Two M10 bolts, 20 mm apart, clamp a gripping jaw onto its hardened slide, and this nut takes both and keeps the jaw straight. Heights are from the underside of the slot's lips. Below them the slot is 19 mm wide and 9 mm deep, with 2 mm chamfers at its floor; between them it is 12 mm wide. The nut enters from the open outer end. At its innermost setting the inner bolt stands 1.25 mm inward of the centre of the slot's round end, 9.5 mm in radius, and the narrow slot ends 7.35 mm inward of that bolt. The gripping jaw starts at 10.7 mm and has a 12 mm slot up to 15.7 mm. The bolts reach 1.8 mm below the lips and are tightened to 73 N m, about 36 kN each. 900 nuts a year, used wet.

Bolt tension decides the material. Two bolts press about 72 kN onto shoulders of roughly 180 mm², or 400 MPa, which is too much for plain untreated steel. The nut is milled from 42CrMo4, tapped, hardened to 34 HRC, ground on the tongue and blackened.

The head is 18 mm wide and 7.5 mm high, with chamfered lower edges that clear the slot's floor corners. The tongue is 11.95 mm wide and 14.5 mm high. It reaches 3.8 mm into the gripping jaw and guides it sideways, yet stays 1.2 mm short of the slot's floor. It also lengthens the thread: the bolts engage over about 16 mm, 1.6 times their diameter.

The nut is 34 mm long, with 7 mm beyond each bolt. Its inner end is pointed, because square corners would strike the slot's round end before the innermost setting. Small chamfers on the tongue lead it into the gripping jaw.

CAD program (CadQuery, mm):

```python
"""T-nut."""

import cadquery as cq

EDGE = 0.5
FIT = 0.05
TONGUE_W = 12
JAW_BOLT_M = 10
JAW_BOLT_SPACING = 20
NUT_W, NUT_HEAD, NUT_H, NUT_END, NUT_CORNER, NUT_NOSE = 18, 7.5, 22, 7, 1.5, 5.5


def both_sides(half):
    """An outline that is symmetric about its first axis."""
    return [*half, *[(u, -v) for u, v in reversed(half)]]


NUT_TONGUE_Y = (TONGUE_W - FIT) / 2
NUT_PLAN = both_sides([(-NUT_END, NUT_W / 2 - NUT_NOSE), (NUT_NOSE - NUT_END, NUT_W / 2), (JAW_BOLT_SPACING + NUT_END, NUT_W / 2)])

cross = both_sides([(-NUT_HEAD, NUT_W / 2 - NUT_CORNER), (NUT_CORNER - NUT_HEAD, NUT_W / 2), (0, NUT_W / 2),
                    (0, NUT_TONGUE_Y), (NUT_H - NUT_HEAD - EDGE, NUT_TONGUE_Y), (NUT_H - NUT_HEAD, NUT_TONGUE_Y - EDGE)])
plan = cq.Workplane("XY").polyline(NUT_PLAN).close().extrude(NUT_H, both=True)

nut = (
    cq.Workplane("YZ", origin=(-NUT_END, 0, 0))
    .polyline([(y, z) for z, y in cross])
    .close()
    .extrude(JAW_BOLT_SPACING + 2 * NUT_END)
    .intersect(plan)
    .faces(">Z")
    .workplane(centerOption="ProjectedOrigin", origin=(0, 0, 0))
    .pushPoints([(0, 0), (JAW_BOLT_SPACING, 0)])
    .hole(JAW_BOLT_M)
)

result = nut
```
